In a spring-applied motor brake, this plate is pushed onto a lined disc by springs and pulled off by a magnet.

- Springs: six on a 134 mm circle, 1,650 N in all
- Magnet poles: 54 to 78 mm and 116 to 154 mm across; flux density up to 1.1 T in the inner one at the pull needed
- Stroke 0.4 mm, up to 0.55 mm when worn
- Three fixed guide tubes, 10 mm across, on the same circle, midway between springs
- Disc: linings 84 to 118 mm across; its 62 mm hub can stand 2 mm proud once they are worn
- A toothed hub, 52 mm across, turns in the middle
- A rubber cover leaves 157 mm outside, narrowing to 155 mm at the magnet's face
- Friction torque 29 N m; damp air and lining dust
- 2,000 a year

The plate has to carry flux, so it is plain S235, laser cut and then faced on both sides to run flat on the lining and the poles. Hard chrome protects it from wear and rust.

Flux from the inner pole, 2,490 mm² of face, crosses the plate at 78 mm diameter. At 9 mm thick the section there is π x 78 x 9 = 2,200 mm², so 1.1 T becomes about 1.25 T, which mild steel carries well. Its 154 mm outside covers the outer pole and clears the cover by 1.5 mm, but by only 0.5 mm at the back edge when the magnet holds the plate. The 0.2 mm that the plate can shift sideways on its tubes doesn't close that.

The 54 mm bore clears the turning hub by 1 mm all round. On the disc side a recess 66 mm across and 2.5 mm deep takes the disc's hub as the linings wear.

Three 10.4 mm holes slide on the tubes, which also stop the plate from turning: 29 N m / 0.067 m / 3 = 144 N each.

CAD program (CadQuery, mm):

```python
"""Armature."""

import cadquery as cq

ARMATURE = 9
BRAKE = 154
BRAKE_BORE = 54
CARRIER_HUB = 62
CARRIER_RISE = 2
BRAKE_CIRCLE = 134
HUB_ROOM = CARRIER_HUB + 4
HUB_RECESS = CARRIER_RISE + 0.5
TUBE = 10
TUBE_PLAY = 0.4


armature = (
    cq.Workplane("XY")
    .circle(BRAKE / 2)
    .circle(BRAKE_BORE / 2)
    .extrude(ARMATURE)
)

brake_screws = (
    cq.Workplane("XY")
    .polarArray(BRAKE_CIRCLE / 2, 90, 360, 3)
    .circle((TUBE + TUBE_PLAY) / 2)
    .extrude(ARMATURE)
)

hub_recess = (
    cq.Workplane("XY", origin=(0, 0, ARMATURE - HUB_RECESS))
    .circle(HUB_ROOM / 2)
    .extrude(HUB_RECESS)
)

result = armature.cut(brake_screws).cut(hub_recess)
```
